The drone stands on two of these, one along each side. Two legs come down to each skid, 400 mm apart and centred on its length. They end in moulded sockets 56 mm long with a 25.1 mm bore, through which the skid passes. Each socket has a 4.5 mm cross hole at its middle, 17 degrees off horizontal.

Rubber ferrules for 25 mm tube go over the ends and are the only parts that normally touch the ground. Put the two ground contacts at least 600 mm apart, so that the aircraft stands safely on a slope. In a bad landing one tip takes 670 N upward. Expect mud, stones and spray liquid. We need 600 a year.

A plain 25 mm tube fits the sockets and ferrules without further work, so the skid is 6061-T6 tube, sawn to 664 mm, cross-drilled in a jig and anodised.

The length puts each tip 132 mm beyond its leg. A tip load of 670 N then bends the tube with 88 N m at the leg. With a 1.5 mm wall the section modulus is 614 mm³ and the stress 144 MPa, against a yield of about 240. A 1 mm wall would reach 203 MPa, too near yield for a part that also hits stones.

The two 4.5 mm holes are at 200 mm either side of the middle, to match the sockets. They run 17 degrees off horizontal, so they lie near the neutral axis when the tip is pushed up and take little from the strength.

The model, in FreeCAD:

```python
"""Skid. Its origin is the middle of the tube, which runs along z; the cross holes run along y, 17 degrees off horizontal on the drone."""

import FreeCAD as App
import Part
from FreeCAD import Vector

BOTH = (1, -1)
CLEAR = {3: 3.4, 4: 4.5, 5: 5.5}  # ISO 273 medium
LEG_X = 200
SKID_D, SKID_WALL, SKID_LENGTH = 25, 1.5, 664


def cross_hole(tube_d, z, screw):
    return Part.makeCylinder(CLEAR[screw] / 2, tube_d + 2, Vector(0, -tube_d / 2 - 1, z), Vector(0, 1, 0))


start = Vector(0, 0, -SKID_LENGTH / 2)
tube = Part.makeCylinder(SKID_D / 2, SKID_LENGTH, start)
bore = Part.makeCylinder(SKID_D / 2 - SKID_WALL, SKID_LENGTH, start)
holes = [cross_hole(SKID_D, s * LEG_X, 4) for s in BOTH]

result = tube.cut(bore).cut(holes)
Part.show(result)
```
